The lid over a charger's socket hangs from a top hinge and has to shut itself whenever the driver lets go.

Datum: middle of the hinge axis; "down" means toward the wall behind the lid.
- Hinge pin: 3 across, passing through the spring.
- Room in the lid: 24 along the axis, R3.4 round it.
- Fixed end: a 1.3 hole in the flange, 8 to one side of the middle and 2.5 from the axis toward the shut lid's free end, between 6 and 11.5 down.
- Moving end: a 1.3 hole parallel to the axis in the lid's opposite cheek, which begins 12 from the middle. With the lid shut it lies 9 from the axis the same way and 2.5 down.
- Torque: at least 0.02 N m shut, to press the lip seal; at most 0.15 N m open.
- Travel: 110°.
- Rain and road salt, −35 to +55 °C.
- 20,000 a year.

The torque may grow only from 0.02 to 0.15 N m over 110°, so the spring needs many turns in little room. Stainless spring wire stands the salt without a coating.

I take 1 mm wire on a mean diameter of 5. The inside is 4, which leaves 0.5 a side round the pin, and the outside radius of 3 fits under the lid's hood. At a pitch of 1.15, 15.75 turns take about 19 of the 24 available.

The rate is about E d⁴/(64 D n) = 190,000/(64 × 5 × 15.75) = 38 N mm per radian. Wound up by 50° when shut, the spring gives 0.03 N m; at 160°, with the lid open, 0.105. Bending stress then reaches about 1,070 MPa before the coil's curvature is counted, so the wire must be hard drawn.

One straight leg, 11 long, stands 5 deep in the flange. The other runs out to 9 and turns along the axis into the lid's hole. Both ends hold without fasteners.

The model, in FreeCAD:

```python
"""Lid spring. Torsion spring along z, drawn as it sits with the lid shut, wound up by 50 degrees. Free, it has 15.61 turns,
and its hook is turned back by those 50 degrees. One leg stands in the flange, the other hooks into the lid.
The origin is the middle of the hinge axis; -y is the brief's "down", and +x points to the shut lid's free end."""

import math

import FreeCAD as App
import Part
from FreeCAD import Vector

LID_AXIS = (53, 12)
SPRING_WIRE, SPRING_R, SPRING_TURNS, SPRING_PITCH, SPRING_X, SPRING_LEG = 1, 2.5, 15.75, 1.15, -8, 9
SPRING_TANG_X, SPRING_FOOT_Z = 14.8, 1
BEND_R = 1.5

foot, end = Vector(SPRING_R, SPRING_FOOT_Z - LID_AXIS[1], SPRING_X), SPRING_X + SPRING_TURNS * SPRING_PITCH

leg = Part.makeLine(foot, Vector(SPRING_R, 0, SPRING_X))
coils = Part.makeHelix(SPRING_PITCH, end - SPRING_X, SPRING_R).translated(Vector(0, 0, SPRING_X))

# The last three quarters of a turn end at -y, where the hook leaves along x and bends to run along z
bend_start = Vector(SPRING_LEG - BEND_R, -SPRING_R, end)
bend_end = Vector(SPRING_LEG, -SPRING_R, end + BEND_R)
s = BEND_R * math.sqrt(0.5)
bend_mid = Vector(SPRING_LEG - BEND_R + s, -SPRING_R, end + BEND_R - s)
hook = [
    Part.makeLine(Vector(0, -SPRING_R, end), bend_start),
    Part.Arc(bend_start, bend_mid, bend_end).toShape(),
    Part.makeLine(bend_end, Vector(SPRING_LEG, -SPRING_R, SPRING_TANG_X)),
]

path = Part.Wire([leg] + coils.Edges + hook)
profile = Part.Wire([Part.Circle(foot, Vector(0, 1, 0), SPRING_WIRE / 2).toShape()])

result = path.makePipeShell([profile], True, False)
Part.show(result)
```
